- Keeps the battery and electronics of an underwater drone dry.
- Depth 20 m; proof 3 bar from outside. Fresh and sea water.
- Datum: the tube's end face, the same at both ends.
- Lids: a 151.9 mm spigot enters 20 mm. It has two O-rings of 3.53 mm cord in grooves 146.4 mm across and 4.8 mm wide, centred 6.5 and 14 mm in. The lid rests on the end face, and M4 jacking screws on a radius of 78.5 mm push on it for removal.
- Contents: with wiring, about 255 mm long between the lids' faces. They slide in on plastic runners.
- Outside: two split clamps, bored 160.3 mm. Spacers alongside leave a radius of 81 mm.
- A magnet outside must work a reed switch inside.
- 20 a year.

The O-rings need a round, smooth bore, so the part is turned all over from thick-walled 6061 tube and hard anodised. Aluminium also lets the magnet's field through.

It is 260 mm long, 160 mm outside and bored 152 mm. At proof the wall carries 0.3 × 80 / 4 = 6 MPa. Buckling comes near 120 bar, so 4 mm is far more than pressure asks. The end face needs it: between the bore's lead-in and the outer edge, 2.4 mm remains for the lid and the jacking screws. A 2 mm wall would leave 0.4 mm.

Each mouth opens at 20 degrees over 3 mm, to 154.2 mm. An O-ring in its groove stands 153.5 mm across, so it enters without being cut. The first groove begins 4.1 mm in, past the taper, on the full bore. The outer edges are eased by 0.5 mm, to enter the clamps.

The part in CadQuery (millimetres):

```python
"""Pressure tube."""

import math
import cadquery as cq

TUBE_L = 260
TUBE_D = 160
TUBE_BORE = 152
SEAL_LEAD = 3
TUBE_EDGE = 0.5
LEAD_SLOPE = math.tan(math.radians(20))


def turned(*points):
    """A profile of (radius, z), revolved about z."""
    return cq.Workplane("XZ").polyline(points).close().revolve(360, (0, 0), (0, 1))


TUBE_MOUTH = [(TUBE_BORE / 2 + SEAL_LEAD * LEAD_SLOPE, 0), (TUBE_BORE / 2, SEAL_LEAD)]
TUBE_RIM = [(TUBE_D / 2 - TUBE_EDGE, 0), (TUBE_D / 2, 2 * TUBE_EDGE)]

end = [*TUBE_MOUTH[::-1], *TUBE_RIM]
tube = turned(*end, *[(r, TUBE_L - z) for r, z in end[::-1]])

result = tube
```
